- Carries a drone's 5.3 kg battery on its frame plate and stops it from sliding fore and aft. Two straps hold it down.
- Datum: plate centre, plate top z = 0, y aft.
- The plate has an opening of 128 x 164 mm, centred.
- Fixing: M4 threads at (±53, ±113).
- Bolt heads, 7.6 mm across and 2.2 mm high, stand on the plate at (±60, ±89) and (±67, ±113).
- Battery: 146 wide, 212 long, 80 high, centred at y = 14, on a 4 mm soft pad.
- Strap slots in the plate begin at x = ±73 and must stay free.
- Cables within x = ±26 rise up to 3 mm above the plate from y = ±80 outward.
- Loads: 500 N down in a hard landing; 52 N lengthwise.
- 100 a year, under a cover outdoors.

One piece of 1.5 mm 5052-H32, laser-cut and bent, gives both the floor and the stops; this alloy takes the tight bends.

The floor is 144 mm wide, so it rests 8 mm on the plate at each side of the opening and clears the strap slots. The stiff battery bridges the opening, so a hard landing is carried at those sides. Ears, 118 mm wide across each pair, reach out to the four screws. They end short of the outer bolt heads and have round notches in their edges for the inner ones. A notch 58 mm wide at each end lets the cables rise.

Two stops, 18 mm wide, are bent up at each end, 0.5 mm from the battery. They reach z = 16, which leaves 10.5 mm against the pack above its pad. The lengthwise load puts 26 N on each: 26 x 9.25 / 6.75 mm³ = 36 MPa, which is low for this sheet. Reliefs beside each bend keep the sheet from tearing.

Four 52 mm windows save about 43 g.

CAD program (build123d, mm):

```python
"""Battery tray."""

from build123d import *

CUT = Mode.SUBTRACT
CLEAR = {2: 2.4, 2.2: 2.6, 2.5: 2.9, 3: 3.4, 4: 4.5}  # clearance holes by thread size
LEG_TOP_Y = 101
FRAME_WELL = (128, 164)
WINDOW_CORNER, PLATE_CORNER = 8, 5
TRAY_T, TRAY_W, TRAY_EAR_W, TRAY_NOTCH_Y = 1.5, 144, 118, 66
TRAY_WINDOW, TRAY_WINDOW_PITCH, TRAY_STOP = 52, 62, (38, 18, 16)  # stops at both ends of the pack: x, width, height
BATTERY_SIZE, BATTERY_Y, BATTERY_PLAY = (146, 212, 80), 14, 0.5
CLAMP_X = 60
CLAMP_BOLT = 12
CLAMP_SCREW = 7
FEET = [(side, end) for side in (1, -1) for end in (-1, 1)]
CLAMP_BOLTS = [(side * CLAMP_X, end * (LEG_TOP_Y - CLAMP_BOLT)) for side, end in FEET]
TRAY_SCREWS, RAIL_BOLTS, CLAMP_SCREWS = ([(side * (CLAMP_X + off), end * (LEG_TOP_Y + CLAMP_BOLT)) for side, end in FEET] for off in (-CLAMP_SCREW, 0, CLAMP_SCREW))


def round_holes(*groups):
    """Each group is a list of places and their diameter."""
    with BuildSketch() as holes:
        for places, diameter in groups:
            with Locations(*places):
                Circle(diameter / 2)
    return holes.sketch


def tray_plan():
    """The tray's floor, up to where the bends of its four stops begin."""
    stop_x, stop_w, _ = TRAY_STOP
    floor, ear = BATTERY_SIZE[1] / 2 + BATTERY_PLAY - TRAY_T, LEG_TOP_Y + CLAMP_BOLT + 6
    with BuildSketch() as plan:
        RectangleRounded(TRAY_W, FRAME_WELL[1], PLATE_CORNER)
        RectangleRounded(TRAY_EAR_W, 2 * ear, PLATE_CORNER)
        for end, edge in ((1, Align.MIN), (-1, Align.MAX)):
            with Locations((0, end * TRAY_NOTCH_Y)):
                RectangleRounded(2 * stop_x - stop_w, ear, PLATE_CORNER, align=(Align.CENTER, edge), mode=CUT)
            with Locations((0, BATTERY_Y + end * floor)):
                Rectangle(2 * (stop_x + TRAY_T) + stop_w, ear, align=(Align.CENTER, edge), mode=CUT)
            with Locations((0, BATTERY_Y + end * floor)), GridLocations(2 * stop_x + stop_w + TRAY_T, 0, 2, 1):  # bend reliefs
                Rectangle(TRAY_T, 2 * TRAY_T, mode=CUT)
        with GridLocations(TRAY_WINDOW_PITCH, TRAY_WINDOW_PITCH, 2, 2):
            RectangleRounded(TRAY_WINDOW, TRAY_WINDOW, WINDOW_CORNER, mode=CUT)
        add(round_holes((TRAY_SCREWS, CLEAR[4]), (CLAMP_BOLTS, 9)), mode=CUT)
    return plan.sketch


def bent_strip(plane, middle, bend, thickness):
    """The edge view of a strip that is bent along its middle line with one inside radius."""
    with BuildSketch(plane) as strip:
        with BuildLine():
            FilletPolyline(*middle, radius=bend + thickness / 2)
        trace(line_width=thickness)
    return strip.sketch


stop_x, stop_w, stop_h = TRAY_STOP
reach = BATTERY_SIZE[1] / 2 + BATTERY_PLAY + TRAY_T / 2
with BuildPart() as tray:
    extrude(tray_plan(), TRAY_T)
    for side, end in FEET:
        middle = [(BATTERY_Y + end * y, z) for y, z in ((reach - 5, TRAY_T / 2), (reach, TRAY_T / 2), (reach, stop_h))]
        extrude(bent_strip(Plane.YZ.offset(side * stop_x), middle, TRAY_T, TRAY_T), stop_w / 2, both=True)

result = tray.part
```
